Anticlockwise propeller for a beginner's quadcopter, 100,000 a year. It should give about 0.63 N at 4,500 rpm for no more than 8.3 mN m. Hover time is short, so efficiency counts. It will hit grass, walls and sometimes fingers, and the user replaces it with a screwdriver.

It sits on an adapter. From the adapter's round shoulder, 6.8 mm across, a hexagon rises 8.5 mm, tapering from 4.4 mm across flats at its foot to 4.24 mm near its top, with a pilot in its top for a 1.7 x 6 self-tapping screw whose head is 3.2 mm across.

Room, from the rotor's axis and that shoulder:
- The next rotors' axes are 192 mm away, at the same height.
- A motor housing, 11.2 mm across, stands 12 mm from the axis; its top is 3.4 mm below the shoulder.
- The aircraft's nose is no higher than the shoulder.
- Nothing may stand more than 26 mm above the shoulder.
- The arms fold for carrying. The next rotor's axis is then 31 mm away, at the same height, and the blades lie over the canopy, whose power button then stands 5.4 mm above the shoulder, as a rotor at rest sinks 0.4 mm in its bearings.

Efficiency asks for a large disc. At 165 mm the tips of neighbouring rotors pass 27 mm apart, and the tip speed is only 471 rad/s x 0.0825 m = 39 m/s.

Polypropylene bends when a blade hits something, and injection moulding gives the twisted blades directly. There are two. From a radius of 40 mm outward the twist follows a nearly constant pitch of about 80 mm: 17.5° at 40 mm, 9° at the tip. The chord is widest, 21 mm, at 40 mm and narrows to 6 mm. The blades thin from about 2 mm at the hub to 0.9 mm at the tip, and their edges are 0.7 mm thick, blunt for fingers.

The blades lie 9.5 mm above the shoulder, so their lowest edge passes more than 8 mm over the motor housing. With the arms folded they pass about 0.5 mm over the power button, and propellers with two blades can be turned to lie side by side.

The 7.4 mm hub has a 4.5 mm hexagon socket for the torque. The screw's head sits in a 3.8 mm well, below the hub's top.

The clockwise propeller fits the same adapter, and without a mark nothing would tell the two apart. In the wrong place a propeller pushes down, and the quadcopter tips over at take-off. So each blade has a raised A on its top near the hub, where it is still nearly flat. The letter is 3 mm high and 0.3 to 0.5 mm proud. The clockwise propeller is this one's mirror image, and a mirrored A is still an A, so its designer is asked for a B of the same size instead. The four arms are alike, so the designer of the aircraft's frame is asked for the matching letter beside each, also 3 mm high and 0.3 mm proud: A at the front right and rear left, B at the other two.

The model, in CadQuery:

```python
"""Propeller A. The rotor's axis is z, and the adapter's shoulder lies at z = 63.5 (HUB_LOW)."""

import math
import cadquery as cq

SCREW_HOLE = 1.9
WELL = 3.8
HUB_LOW = 63.5
HEX_FLATS = 4.4
HEX_TOP = 72
PROP_D, PROP_Z, HUB_D, HUB_TOP, BLADE_THICK = 165, 73, 7.4, 77.5, 1.0
PROP_SEAT = HEX_TOP + 1.6
BLADE = [(2, 6, 0), (6, 6.6, 0), (13, 12, 19), (24, 19.5, 24), (40, 21, 17.5), (56, 19, 13), (70, 15.5, 10.5), (78, 12, 9.5), (PROP_D / 2, 6, 9)]
# The raised A on each blade: its legs and its bar, with x outward from the hub. The clockwise propeller needs a B instead
LETTER_TOP = PROP_Z + 1.4
LETTER_A = [[(4.6, -1.3), (7.6, -0.25), (7.6, 0.25), (4.6, 1.3), (4.6, 0.8), (6.6, 0.1), (6.6, -0.1), (4.6, -0.8)],
            [(5.1, -0.85), (5.6, -0.85), (5.6, 0.85), (5.1, 0.85)]]


def polar(radius, degrees):
    return radius * math.cos(math.radians(degrees)), radius * math.sin(math.radians(degrees))


def tiers(points, levels):
    """A ruled loft of the outline through levels of (height, inset)."""
    wires = []
    for z, inset in levels:
        outline = cq.Workplane("XY", origin=(0, 0, z)).polyline(points).close()
        if inset:
            outline = outline.offset2D(-inset, "intersection")
        wires.append(outline.val())
    return cq.Workplane(obj=cq.Solid.makeLoft(wires, True))


def blend(rows, x):
    """The row at x, on curves that pass through the rows and never overshoot them."""
    k = max(i for i in range(len(rows) - 1) if rows[i][0] <= x + 1e-9)
    rate = lambda i, n: (rows[i + 1][n] - rows[i][n]) / (rows[i + 1][0] - rows[i][0])

    def slope(i, n):
        p, q = rate(max(i - 1, 0), n), rate(min(i, len(rows) - 2), n)
        return 2 * p * q / (p + q) if p * q > 0 else 0
    h = rows[k + 1][0] - rows[k][0]
    t = (x - rows[k][0]) / h
    return [(1 + 2 * t) * (1 - t) ** 2 * rows[k][n] + t * (1 - t) ** 2 * h * slope(k, n) + t * t * (3 - 2 * t) * rows[k + 1][n] + t * t * (t - 1) * h * slope(k + 1, n) for n in range(len(rows[0]))]


def steps(rows, count):
    return [rows[0][0] + (rows[-1][0] - rows[0][0]) * k / count for k in range(count + 1)]


def hexagon(flats):
    return [polar(flats / math.sqrt(3), 30 + 60 * k) for k in range(6)]


def camber_line(radius):
    """Trailing edge, middle and leading edge of the anticlockwise blade, as (y, z)."""
    _, chord, angle = blend(BLADE, radius)
    y, z = polar(chord / 2, angle)
    bow = 0.06 * chord * min(angle / 12, 1) + 0.02
    return (-y, PROP_Z - z), (0, PROP_Z + bow), (y, PROP_Z + z)


BLADE_STEPS = 24


def blade_section(radius):
    tail, middle, nose = camber_line(radius)
    thick = BLADE_THICK * (0.9 + 1.3 * (1 - radius / BLADE[-1][0]) ** 3)
    at = lambda point, rise: (point[0], point[1] + rise)
    return (
        cq.Workplane("YZ", origin=(radius, 0, 0))
        .moveTo(*at(tail, 0.35))
        .threePointArc(at(middle, thick / 2), at(nose, 0.35))
        .lineTo(*at(nose, -0.35))
        .threePointArc(at(middle, -thick / 2), at(tail, -0.35))
        .close()
        .val()
    )


def make_propeller_a():
    """Turns anticlockwise."""
    blade = cq.Workplane(obj=cq.Solid.makeLoft([blade_section(r) for r in steps(BLADE, BLADE_STEPS)]))
    letter = [tiers(outline, [(PROP_Z, 0), (LETTER_TOP, 0.05)]) for outline in LETTER_A]
    propeller = (
        cq.Workplane("XZ")
        .polyline([
            (0, HUB_LOW),
            (HUB_D / 2 - 0.15, HUB_LOW),
            (HUB_D / 2, PROP_Z),
            (HUB_D / 2 - 0.1, HUB_TOP - 0.6),
            (HUB_D / 2 - 0.7, HUB_TOP),
            (0, HUB_TOP),
        ])
        .close()
        .revolve(360, (0, 0, 0), (0, 1, 0))
    )
    for piece in [blade, *letter]:
        propeller = propeller.union(piece).union(piece.rotate((0, 0, 0), (0, 0, 1), 180))

    hex_socket = tiers(hexagon(HEX_FLATS + 0.1), [(HUB_LOW, -0.3), (HUB_LOW + 0.3, 0), (HEX_TOP + 0.1, 0.08)])
    depth = HUB_TOP - PROP_SEAT
    well = cq.Workplane(obj=cq.Solid.makeCone(
        WELL / 2 - depth * math.tan(math.radians(0.6)), WELL / 2, depth,
        cq.Vector(0, 0, PROP_SEAT), cq.Vector(0, 0, 1)))
    screw_hole = cq.Workplane("XY", origin=(0, 0, HUB_LOW)).circle(SCREW_HOLE / 2).extrude(HUB_TOP - HUB_LOW)
    return propeller.cut(hex_socket).cut(well).cut(screw_hole)


result = make_propeller_a()
```
